A gas spring on a robot arm pulls through this rod, which joins the piston inside to an eye outside.

Datum: the spring's foot pin. The eye's pin moves between 590 and 925 mm from it.
- Eye: its flat end is 40 mm short of its own pin, with an M20 thread 24 mm deep.
- Piston: 42 mm thick, with an M20 thread 26 mm deep in its upper face. It must not touch the cylinder's floor at 66 mm, or the gland, whose inner end is at 495 mm.
- The gland's outer face is at 545 mm.
- Guide bush and gas seal in the gland: 35 mm bore.
- Pull: up to 14.2 kN; never a push.
- The surface must seal nitrogen for years, and shed dust.

Two go into each robot, 120 a year.

Stroke and stack decide the length. With 438 mm between the shoulders, the piston stops 4 mm above the floor when the spring is shortest. Fully drawn out, its face is still 48 mm from the gland.

The rod only pulls, so it cannot buckle, and the threads' undercuts are its weakest place. At 16.4 mm they have 211 mm², so 14.2 kN give 67 MPa. C45 bright bar is plenty.

The seal decides the surface. Both ends get an M20 stud 22 mm long, then the bar is ground centreless to 34.92 mm and hard-chromed. The chrome adds 0.02 mm a side, which leaves 0.04 mm of play in the bush. It gives the seal a hard, smooth track that grit does not score easily.

That seal slides on over the eye's end. A 0.5 mm chamfer would come down only to 33.9 mm, and the seal's free lips measure about 33.8 mm, so the edge could nick them and let the nitrogen out. Both ends therefore have a smooth taper 3 mm long at 20 degrees to the axis, down to 32.7 mm at the shoulder. With the spring at its shortest, the taper still stays 2 mm outside the gland.

Both ends are alike, so the rod cannot be fitted the wrong way round. Piston and eye each seat on a square shoulder.

CAD program (CadQuery, mm):

```python
"""Balancer rod, along Z. z = 0 is the shoulder that seats on the piston, not the spring's foot pin; the eye's end is up."""

import cadquery as cq

EDGE = 0.5

ROD_D = 35
ROD_PLAY = 0.08
ROD_THREAD = 20
ROD_STUD = 22
ROD_L = 438  # between its shoulders
LEAD_D, LEAD_L = 32.7, 3  # smooth taper at each shoulder: the gas seal's lips, 33.8 when free, slide on over it

od, neck = ROD_D - ROD_PLAY, ROD_THREAD - 3.6

# (diameter, z) from the stud's end to the full diameter
half = [
    (0, -ROD_STUD),
    (ROD_THREAD - 3, -ROD_STUD),
    (ROD_THREAD, 1.5 - ROD_STUD),
    (ROD_THREAD, -5 - EDGE),
    (ROD_THREAD - 2 * EDGE, -5),
    (neck, -5),
    (neck, 0),
    (LEAD_D, 0),
    (od, LEAD_L),
]
profile = half + [(d, ROD_L - z) for d, z in reversed(half)]

result = (
    cq.Workplane("XZ")
    .polyline([(d / 2, z) for d, z in profile])
    .close()
    .revolve(360, (0, 0, 0), (0, 1, 0))
)
```
